Four spring-mounted suction cups, each 54 mm across on an M10 stem and pulling up to 137 N, must hang from a robot's tool so that they lift cartons with tops of 360 × 200 mm or more. This part joins them to a round spacer of 65 mm, which from its centre has four M6 screws on a 40 mm circle (0°, 90°, 180° and 270°) and takes this part's two 6 mm dowels in a round hole at 26 mm (45°) and a radial slot at 20 mm (225°), and it also carries two air distributors on M5 studs. Whatever it weighs is lost to the carton, so it may weigh 1.7 kg at most; people handle it by hand, and 400 are needed a year.

I spread the cups as wide as the smallest carton allows, at 268 × 120 mm. Over their lips that is 322 × 174 mm.

The plate is 326 × 170 × 10 mm in 6061-T6 and weighs about 1.4 kg; in steel it would weigh over 4. Two cups at full pull, 101 mm beyond the spacer's edge, bring 28 N m. The spacer holds only 65 mm of the width. If that strip carried it all, 65 × 10² / 6 = 1,083 mm³ would see 26 MPa, about a tenth of the alloy's yield strength, and the cups would give by 0.3 mm. The 10 mm also gives depth for blind dowel holes and for the distributors' M5 threads.

The outline, the 11 mm stem holes and two slots of 12 × 78 mm between the cups are laser-cut. The screw, dowel and M5 holes are drilled afterwards. The dowels lie at unequal distances from the centre, so the plate fits one way only. Corners have a 14 mm radius and the edges a 0.4 mm chamfer, for the hands that hold it.

The part in CadQuery (millimetres):

```python
"""Gripper plate, drawn upside down: the spacer is centred on the origin and meets the face at z = 0, and the cups hang from the face at z = 10. Angles are as seen from the cups."""

import math
import cadquery as cq


def polar(r, angle):
    return r * math.cos(math.radians(angle)), r * math.sin(math.radians(angle))


def circle_of(pcd, count, start=0):
    return [polar(pcd / 2, start + 360 * k / count) for k in range(count)]


def corners(w, h):
    return [(w / 2, h / 2), (-w / 2, h / 2), (-w / 2, -h / 2), (w / 2, -h / 2)]


EDGE_BREAK = 0.4
CLEAR = {3: 3.4, 4: 4.5, 5: 5.5, 6: 6.6, 8: 9, 10: 11, 12: 13.5}
DOWEL_D = 6
DOWEL_LENGTH = 12
TOOL_BOLTS = circle_of(40, 4)
GRIP_DOWELS = [polar(26, 45), polar(20, 225)]  # the plate fits one way only
GRIP_PLATE = (326, 170, 14)
GRIP_THICK = 10
CUPS = corners(268, 120)
GRIP_SLOT = (12, 78)
TEES = [(151, -24), (151, 24)]
TEE_D = 5
GRIP_SLOTS = [(u, 0) for u, _ in CUPS[:2]]

width, height, corner_radius = GRIP_PLATE
slot_width, slot_length = GRIP_SLOT

# plate and slots, with their edges broken
piece = (
    cq.Workplane("XY")
    .box(width, height, GRIP_THICK, centered=(True, True, False))
    .edges("|Z")
    .fillet(corner_radius)
)
slots = (
    cq.Workplane("XY")
    .pushPoints(GRIP_SLOTS)
    .slot2D(slot_length, slot_width, 90)
    .extrude(GRIP_THICK)
)
piece = piece.cut(slots).faces("|Z").edges().chamfer(EDGE_BREAK)

# cup holes, screw holes and distributors
piece = (
    piece.faces(">Z")
    .workplane(origin=(0, 0, GRIP_THICK))
    .pushPoints(CUPS)
    .hole(CLEAR[10])
    .pushPoints(TOOL_BOLTS)
    .hole(CLEAR[6])
    .pushPoints(TEES)
    .hole(TEE_D)
)

# dowels, drilled 1 mm deeper than they are reamed
dowels = (
    cq.Workplane("XY")
    .pushPoints(GRIP_DOWELS)
    .circle(DOWEL_D / 2)
    .extrude(DOWEL_LENGTH / 2 + 1)
)

result = piece.cut(dowels)
```
